Graphics cards lie flat just above the bare steel floor of a server, and live solder points must never touch it. Design the insulation for the floor's left and middle part.

Datum: x from the chassis centre line, y from the inner face of the front panel, z from the floor; mm.

1. The lowest card's solder side is at z 1.3.
2. Keep clear of what is riveted to the floor: a guide's foot up to x -82; a panel foot from x 6 to 20, up to y 9.5; a card support's foot from x -100 to -55, beyond y 275.8; a joint strip beyond y 291.
3. The next piece of insulation begins at x 51.5.
4. It lies in hydrocarbon oil at up to 35 °C, near power cables, and must not spread flame.
5. 2,000 a year.

With 1.3 between floor and solder side, the insulation has to be a film. Flame-retardant polycarbonate 0.5 thick leaves 0.8 for the liquid and for a card that sags. It is bonded, as screws or rivets would stand up into that gap.

A steel-rule die cuts the outline, 135.5 x 281.5, in one stroke, and at this volume such a die is cheap. The shape stays simple for it: a rectangle with one corner cut away for the support's foot and one notch, 16 wide, for the panel's foot. The edges stay 0.5 or more from the riveted pieces, so the film can be laid by hand without riding up on them.

The next piece begins at x 51.5. A film that ended at x 50 would leave a strip of bare steel 1.5 wide under the lowest card's solder side, and two films laid edge to edge by hand could still gape. So this one runs to x 54 and laps 2.5 over the next piece, which is laid first. It is cut flat, and rises by 0.5 over the last 20 before the lap, so that it bends only gently; it is pressed down on both sides of this rise. The two films still leave 0.3 below the card, and a card that sags further there rests on film, not on steel. The next support's foot begins only at x 55.

The bond must last in warm oil, which is still to be tested.

CAD program (CadQuery, mm):

```python
"""Left liner. The origin is at the chassis's middle, under the floor: the front panel's inner face is at y -449, the floor's upper face at z 1."""

import cadquery as cq

T = 1  # the floor's sheet, on which the film lies
FRONT = -450
FILM = 0.5
NEXT = 51.5  # the next film begins here
LAP, RISE = 2.5, 20  # this film is cut flat; as it is laid, it rises over this length and laps over the next one

lap = (
    cq.Workplane("XZ", origin=(0, -167, T))
    .polyline(
        [
            (NEXT - RISE, 0),
            (NEXT, FILM),
            (NEXT + LAP, FILM),
            (NEXT + LAP, 2 * FILM),
            (NEXT, 2 * FILM),
            (NEXT - RISE, FILM),
        ]
    )
    .close()
    .extrude(-167 - (FRONT + 1.5))
)

result = (
    cq.Workplane("XY", origin=(0, 0, T))
    .polyline(
        [
            (-81.5, FRONT + 1.5),
            (5, FRONT + 1.5),
            (5, FRONT + 12),
            (21, FRONT + 12),
            (21, FRONT + 1.5),
            (NEXT - RISE, FRONT + 1.5),
            (NEXT - RISE, -167),
            (-54, -167),
            (-54, -177),
            (-81.5, -177),
        ]
    )
    .close()
    .extrude(FILM)
    .union(lap)
)
```
